A drive wheel on our 800 kg laden robot must run on its own bearings, so that the gearbox shaft only turns it. Design the rotating piece between them.

Datum: inboard face of the inboard bearing, z outboard, mm. Two 6007 bearings (bore 35) sit at z=0 to 14 and 22 to 36, with a loose spacer between. The gearbox shaft, 22 across, comes in from inboard and ends at z=42, with a 6 × 6 key along z=0 to 36. The gearbox itself ends at z=−8. The fixed bearing housing, 76 across, ends at z=41.2. The wheel bolts on from outboard at z=51: centre hole 40, six M6 on a 62 circle. Its middle plane is at z=37.

The wheel carries 1,140 N. Torque is 43 N m rated and 120 N m peak, in both directions. Technicians change wheels on site. Yearly need: 600.

The wheel's middle plane is only 8 mm outboard of the outer bearing's centre. That bearing takes 1,140 × 30 / 22 = 1,550 N, which is light for a 6007. So the hub is a short stepped sleeve, turned from C45 bar, with a 22 mm bore right through and a broached keyway.

At peak torque the key pushes with 120 / 0.011 = 10.9 kN on 36 × 2.5 mm, about 120 MPa, which C45 stands.

A 42 mm shoulder stops the outer bearing. A circlip groove just inboard of the other one holds the stack, and it lies beyond the key's end, out of the torque's path. The flange is 80 mm across and 8 mm thick, and its back clears the housing by nearly 2 mm. Six M6 threads go through it. A 6 mm long pilot centres the wheel, so a technician can hang it there before starting a screw.

CAD program (build123d, mm):

```python
"""Wheel hub. z runs outboard, and the inboard face of the inboard bearing is z = 13 here: take 13 off for the brief's z."""

import math
from build123d import *

def polar(r, angle):
    return r * math.cos(math.radians(angle)), r * math.sin(math.radians(angle))


def circle_of(d, count, first=0):
    return [polar(d / 2, first + 360 * k / count) for k in range(count)]


LEAD_IN = 0.5  # chamfer of bores and shaft ends
SLIP = 0.04
K5 = 0.01
AXLE_D = 22
AXLE_KEY = (6, 2.8)
HUB_BEARING = (35, 62, 14)  # 6007
HUB_START, HUB_SPACER, HUB_SHOULDER, HUB_FLANGE_D, HUB_FLANGE, HUB_PILOT = 13, 8, 7, 80, 8, 40
HUB_END = HUB_START + 2 * HUB_BEARING[2] + HUB_SPACER
HUB_FACE = HUB_END + HUB_SHOULDER + HUB_FLANGE
HUB_SHAFT_CLIP = (33, 1.5)
CLIP_PLAY = 0.15
WHEEL_SCREWS = circle_of(62, 6)


def half_section(z, outside, inside=(), edge=LEAD_IN):
    """Half the section of a round piece from z up; outside and inside are steps of (diameter, length). Free edges are chamfered."""
    sides = []
    for steps in (outside, inside or [(0, sum(length for _, length in outside))]):
        side, at = [], z
        for d, length in steps:
            side += [Vector(d / 2, at), Vector(d / 2, at + length)]
            at += length
        sides.append(side)
    corners, points = sides[0] + sides[1][::-1], []
    for before, here, after in zip(corners[-1:] + corners, corners, corners[1:] + corners[:1]):
        come, go = here - before, after - here
        if here.X > 0 and come.cross(go).Z > 0 and min(come.length, go.length) > 3.2 * edge > 0:
            points += [here - come.normalized() * edge, here + go.normalized() * edge]
        else:
            points.append(here)
    with BuildSketch(Plane.XZ) as section:
        Polygon(*points, align=None)
    return section.sketch


def holes(points, d, plane=Plane.XY, reach=60):
    """Through holes square to a plane."""
    with Locations(plane), Locations(*points):
        Cylinder(d / 2, 2 * reach, mode=Mode.SUBTRACT)


def keyway(bore, key, z0, z1, mode=Mode.SUBTRACT):
    """A keyway along +x, or with Mode.ADD the key that fills it. DIN 6885, h9 in JS9: both flanks bear, and the key's back is clear."""
    width, deep = key if mode == Mode.SUBTRACT else (key[0], key[1] - 0.3)
    with Locations((0, 0, z0)):
        Box(bore / 2 + deep, width, z1 - z0, align=(Align.MIN, Align.CENTER, Align.MIN), mode=mode)


(groove, clip), seat = HUB_SHAFT_CLIP, HUB_BEARING[0]
start = HUB_START - clip - CLIP_PLAY - 4
outside = [(seat + K5, 4), (groove, clip + CLIP_PLAY), (seat + K5, HUB_END - HUB_START), (seat + 7, HUB_SHOULDER), (HUB_FLANGE_D, HUB_FLANGE), (HUB_PILOT - SLIP, 6)]
with BuildPart() as hub:
    revolve(half_section(start, outside, [(AXLE_D, HUB_FACE + 6 - start)]), Axis.Z)
    keyway(AXLE_D, AXLE_KEY, start, HUB_FACE + 6)
    holes(WHEEL_SCREWS, 6, reach=2 * HUB_FACE)

result = hub.part
```
